- Closes the outer end of each arm of a spraying drone and shows its position light, red in front and green behind. The colour comes from the lamp.
- Datum: end face of the arm's tube, on its axis; z outward, y up.
- Tube: 40 mm outside, 36 mm inside.
- Lamp board: 31 mm across and 1.6 thick, facing outward with its front at z = −2. A plug stands 20 mm behind it.
- The lamp must come out of the tube again for repair.
- Sun, hosing, pesticide mist and knocks in transport.
- Four an aircraft, 8,000 a year.

One clear lens serves both colours, since the lamp supplies them. Polycarbonate is tough enough for knocks in the van and moulds clear. Sun yellows the plain material, so the grade must be UV-stabilised. Solvents in some pesticides craze it, most of all where it is under stress. That is still open: moulded lenses must be wetted with the sprays in use and watched for cracks before the series is made, and if they craze, a clear, UV-stabilised polyamide 12 must take its place.

A spigot 9 mm long enters the tube with a little play, 35.9 mm across at its root and 35.6 at its end, and is bedded in silicone so that it can be pulled again. A 42 mm rim covers the tube's end.

Inside, a shoulder at z = −2 seats the lamp board, and the room behind it, 31.3 mm across or more, lets the board in from the back. The inside narrows outward all the way, so a plain core forms it.

Outside, a faceted, 16-sided dome rises to 15.8 mm and can be seen from the side as well as end on. An eye with a 5 mm hole hangs from the rim, 26 mm below the axis. The mould parts behind the rim, and the gate lies at the eye, away from the dome.

CAD program (FreeCAD, mm):

```python
"""Lamp lens. Along Z from the tube's end; a faceted dome with an eye below it."""

import math
import FreeCAD as App
import Part
from FreeCAD import Vector

TUBE_D, TUBE_WALL = 40, 2
LAMP_D, LAMP_RIM, LAMP_DOME, LAMP_SPIGOT, LAMP_WALL, LAMP_FACETS = 42, 4, 13, 9, 2, 16
LAMP_BOARD_D = 31


def tan(angle):
    return math.tan(math.radians(angle))


def polar(radius, angle, z):
    return Vector(radius * math.cos(math.radians(angle)), radius * math.sin(math.radians(angle)), z)


def polygon(points):
    return Part.makePolygon(points + points[:1])


def rectangle(x0, x1, y0, y1, z, r):
    """A wire with its corners rounded."""
    k = r * (1 - math.sqrt(0.5))
    corners = [
        (Vector(x0, y0 + r, z), Vector(x0 + k, y0 + k, z), Vector(x0 + r, y0, z)),
        (Vector(x1 - r, y0, z), Vector(x1 - k, y0 + k, z), Vector(x1, y0 + r, z)),
        (Vector(x1, y1 - r, z), Vector(x1 - k, y1 - k, z), Vector(x1 - r, y1, z)),
        (Vector(x0 + r, y1, z), Vector(x0 + k, y1 - k, z), Vector(x0, y1 - r, z)),
    ]
    edges = []
    for here, ahead in zip(corners, corners[1:] + corners[:1]):
        edges.append(Part.Arc(*here).toShape())
        edges.append(Part.LineSegment(here[-1], ahead[0]).toShape())
    return Part.Wire(edges)


def prism(x0, x1, y0, y1, height, draft, radius):
    """A rounded block up from z = 0, narrowing that way by the draft."""
    by = height * tan(draft)
    return Part.makeLoft([
        rectangle(x0, x1, y0, y1, 0, radius),
        rectangle(x0 + by, x1 - by, y0 + by, y1 - by, height, radius - by),
    ], True, True)


def turned(profile):
    """A profile of (radius, height) revolved about Z."""
    face = Part.Face(polygon([Vector(r, 0, z) for r, z in profile]))
    return face.revolve(Vector(0, 0, 0), Vector(0, 0, 1), 360)


LAMP_SEAT, LAMP_EYE = -2, 26
LAMP_RINGS = [(17.6, LAMP_RIM - 1), (16.6, 6.4), (14.6, 9.6), (12, 12), (8.4, 14.2), (3.5, LAMP_RIM + LAMP_DOME - 1.2)]  # (radius, height) of its facets' corners
LAMP_ROOM = [(0, -LAMP_SPIGOT - 1), (LAMP_BOARD_D / 2 + 0.3, -LAMP_SPIGOT - 1), (LAMP_BOARD_D / 2 + 0.15, LAMP_SEAT), (14.7, LAMP_SEAT), (14.6, LAMP_RIM), (12.8, 8), (7.4, 12), (0, LAMP_RIM + LAMP_DOME - LAMP_WALL - 1)]

bore = TUBE_D / 2 - TUBE_WALL
lens = turned([(0, -LAMP_SPIGOT), (bore - 0.2, -LAMP_SPIGOT), (bore - 0.05, 0), (LAMP_D / 2, 0), (LAMP_D / 2 - 0.1, LAMP_RIM - 1), (0, LAMP_RIM - 1)])
dome = Part.makeLoft([polygon([polar(r, 360 * k / LAMP_FACETS, z) for k in range(LAMP_FACETS)]) for r, z in LAMP_RINGS], True, True)
eye = prism(-7, 7, -LAMP_EYE - 5, -19, 2.4, 2, 3)
lens = lens.fuse(dome).fuse(eye).removeSplitter()

hole = Part.makeCone(5 / 2, 5 / 2 + 4 * tan(2), 4, Vector(0, -LAMP_EYE, -1))
lens = lens.cut(turned(LAMP_ROOM)).cut(hole)

result = lens
Part.show(result)
```
